A drone's red and green position lamps shine down through a window in a cast cover, and this part closes that window against spray and hose water while spreading the light. The cover's plate is 3 mm thick; its round-ended window measures 31 x 7.5 mm at the outer face and widens inward at 3° a side. Measured from the plate's inner face, the lamp board lies 1.7 mm above, lamps toward the window, in a pocket 35 mm long. The part goes in from the inside and mustn't stand proud of the outer face. 15,000 are needed a year.

It has to pass two colours, seal and survive knocks, so I mould it in opal polycarbonate and bond it in.

A flange 33.1 x 9.6 mm and 1.2 mm thick lies on the plate's inner face. It gives the adhesive a flat land and stops the lens from being pushed out. It leaves 0.5 mm to the lamp board and fits the 35 mm pocket.

The body is 30.7 x 7.2 mm, leaving 0.2 to 0.3 mm a side in the widening window for adhesive. It reaches 2.6 mm into the plate, so its front sits 0.4 mm below the outer face, out of reach of scrapes.

The back is hollowed to leave 1.2 mm at front and sides. That makes room for the lamps and keeps the walls even, which avoids sink marks. All walls have 1° of draft, and the inner corners are rounded by 0.4 mm.

CAD program (FreeCAD, mm):

```python
"""Lens. Origin: the middle of the face that lies on the cover's inside."""

import math

import FreeCAD as App
import Part
from FreeCAD import Vector

MILLED_FIT = 0.15  # play of the lens in its window, a side, before draft
REBATE_H = 2.7
COVER_T = 2
SPIGOT_H = REBATE_H
POCKET_DEPTH = 1.7
LIGHT_L = 31
LIGHT_W = 7.5
COVER_H = COVER_T + SPIGOT_H
PLATE_T = COVER_H - POCKET_DEPTH
LENS_SUNK, LENS_WALL, LENS_RIM, LENS_DRAFT = 0.4, 1.2, 1.2, 1


def slot(length, width, z):
    """Outline of a slot along y, at height z."""
    r, c = width / 2, (length - width) / 2
    return Part.Wire([
        Part.Arc(Vector(r, c, z), Vector(0, c + r, z), Vector(-r, c, z)).toShape(),
        Part.LineSegment(Vector(-r, c, z), Vector(-r, -c, z)).toShape(),
        Part.Arc(Vector(-r, -c, z), Vector(0, -c - r, z), Vector(r, -c, z)).toShape(),
        Part.LineSegment(Vector(r, -c, z), Vector(r, c, z)).toShape(),
    ])


def drafted_slot(length, width, z, height):
    """Slot from z over height (down if negative), narrowing by the draft."""
    inset = 2 * abs(height) * math.tan(math.radians(LENS_DRAFT))
    return Part.makeLoft(
        [slot(length, width, z), slot(length - inset, width - inset, z + height)], True, True
    )


depth = PLATE_T - LENS_SUNK
length, width = LIGHT_L - 2 * MILLED_FIT, LIGHT_W - 2 * MILLED_FIT

lens = drafted_slot(length + 2 * LENS_RIM, width + 2 * LENS_RIM, 0, LENS_WALL)
lens = lens.fuse(drafted_slot(length, width, 0, -depth))
lens = lens.cut(drafted_slot(length - 2 * LENS_WALL, width - 2 * LENS_WALL, LENS_WALL, -depth))
lens = lens.removeSplitter().Solids[0]

# edges of the pocket's floor
floor_edges = [e for e in lens.Edges if all(abs(v.Z - (LENS_WALL - depth)) < 1e-3 for v in e.Vertexes)]
lens = lens.makeFillet(LENS_WALL / 3, floor_edges)

# corner between the rim's underside and the body
rim_edges = [
    e for e in lens.Edges
    if all(abs(v.Z) < 1e-3 and abs(v.X) < width / 2 + 0.01 for v in e.Vertexes)
]
lens = lens.makeFillet(LENS_WALL / 3, rim_edges)

result = lens
Part.show(result)
```
